Spray liquid leaves a drone's tank through a 16 mm spigot, 13 mm long, pointing down; this part turns the flow sideways into a hose and must swivel to face it. Below the spigot's flange, an O-ring of 1.5 mm section sits 9 mm down on a 13.6 mm root, 16.6 mm across when free, and a groove with a 14.4 mm root lies 3.5 mm down for the two 1.5 mm wire legs of a fork clip. The hose stud has an M10 x 1 thread 5 mm long, a 14 mm hexagon and a 7 mm passage. Nothing may reach more than 40 mm below the flange, to clear stubble. The line is under slight suction, with crop chemicals; one per craft, 200 craft a year.

Acetal suits a fitting that must swivel, seal and hold a thread in liquid. For 200 a year it is turned from 22 mm bar, then milled and drilled.

The upper bore is 16.1 mm, which turns freely on the spigot and squeezes the O-ring from 1.5 to 1.25 mm. The first 5 mm are opened to 16.7 mm, so the free O-ring slips past the clip's holes without being cut. Those are two 1.6 mm cross holes, 15.8 mm apart, which bring the wire legs against the root of the spigot's groove.

Below, a 7 mm passage matches the stud. The side port lies 23 mm down on a milled flat that starts 8.5 mm above it, enough for the hexagon's corners. The port is tapped 7 mm deep for the stud's five. The body is 32 mm long with a 4 mm closed floor. Hung 0.5 mm under the flange, it reaches down 32.5 mm.

CAD program (build123d, mm):

```python
"""Outlet fitting. Swivels on the sump's spigot, so that it faces its hose; its side port is M10 x 1.
Its origin is in its top face, 0.5 mm under the spigot's flange."""

from build123d import *

BASE = (Align.CENTER, Align.CENTER, Align.MIN)
HANG = (Align.CENTER, Align.CENTER, Align.MAX)
SPIGOT_D = 16
SPIGOT_H = 13
MOUTH_EASE = 0.3
OUTLET_D = 22
OUTLET_H = 32
OUTLET_EDGE = 2
OUTLET_BORE = 7
OUTLET_WELL = 28
OUTLET_PORT, OUTLET_FLAT, OUTLET_FLAT_FROM, OUTLET_TAP, STUD_D = 23, 8, 14.5, 7, 10
SWIVEL_PLAY, SWIVEL_GAP, SWIVEL_MOUTH = 0.1, 0.5, 5
FORK_WIRE, FORK_AT, FORK_GROOVE, FORK_GRIP, FORK_LEG = 1.5, 3.5, (14.4, 1.6), 0.05, 9


def turned(outline, mode=Mode.ADD):
    """Adds or takes away the solid that an outline of (radius, z) sweeps about Z."""
    with BuildSketch(Plane.XZ) as section:
        Polygon(*outline, align=None)
    revolve(section.sketch, Axis.Z, mode=mode)


def rod(start, way, d, length, mode=Mode.ADD):
    """Adds or takes away a cylinder that starts at a point and runs one way."""
    with Locations(Plane(origin=start, z_dir=way)):
        Cylinder(d / 2, length, align=BASE, mode=mode)


OUTLET_SEAT, SWIVEL_R, FORK_Y = SPIGOT_H, (SPIGOT_D + SWIVEL_PLAY) / 2, (FORK_GROOVE[0] + FORK_WIRE) / 2 - FORK_GRIP
OUTLET_INSIDE = [(SWIVEL_R + MOUTH_EASE, 0), (SWIVEL_R + MOUTH_EASE, -SWIVEL_MOUTH), (SWIVEL_R, -SWIVEL_MOUTH - 1), (SWIVEL_R, -OUTLET_SEAT)]
FORK_HOLES = [(FORK_LEG, side * FORK_Y, SWIVEL_GAP - FORK_AT) for side in (-1, 1)]

with BuildPart() as fitting:
    Cylinder(OUTLET_D / 2, OUTLET_H, align=HANG)
    chamfer(fitting.edges().sort_by(Axis.Z)[0], OUTLET_EDGE)
    turned([(0, 0), *OUTLET_INSIDE, (0, -OUTLET_SEAT)], Mode.SUBTRACT)
    for at in FORK_HOLES:
        rod(at, (-1, 0, 0), FORK_GROOVE[1], OUTLET_D, Mode.SUBTRACT)
    Cylinder(OUTLET_BORE / 2, OUTLET_WELL, align=HANG, mode=Mode.SUBTRACT)
    with Locations((OUTLET_FLAT, 0, -OUTLET_FLAT_FROM)):
        Box(OUTLET_D, OUTLET_D, OUTLET_H, align=(Align.MIN, Align.CENTER, Align.MAX), mode=Mode.SUBTRACT)
    rod((OUTLET_FLAT, 0, -OUTLET_PORT), (-1, 0, 0), STUD_D, OUTLET_TAP, Mode.SUBTRACT)
    rod((OUTLET_FLAT, 0, -OUTLET_PORT), (-1, 0, 0), STUD_D - 1, OUTLET_TAP + 2, Mode.SUBTRACT)

result = fitting.part
```
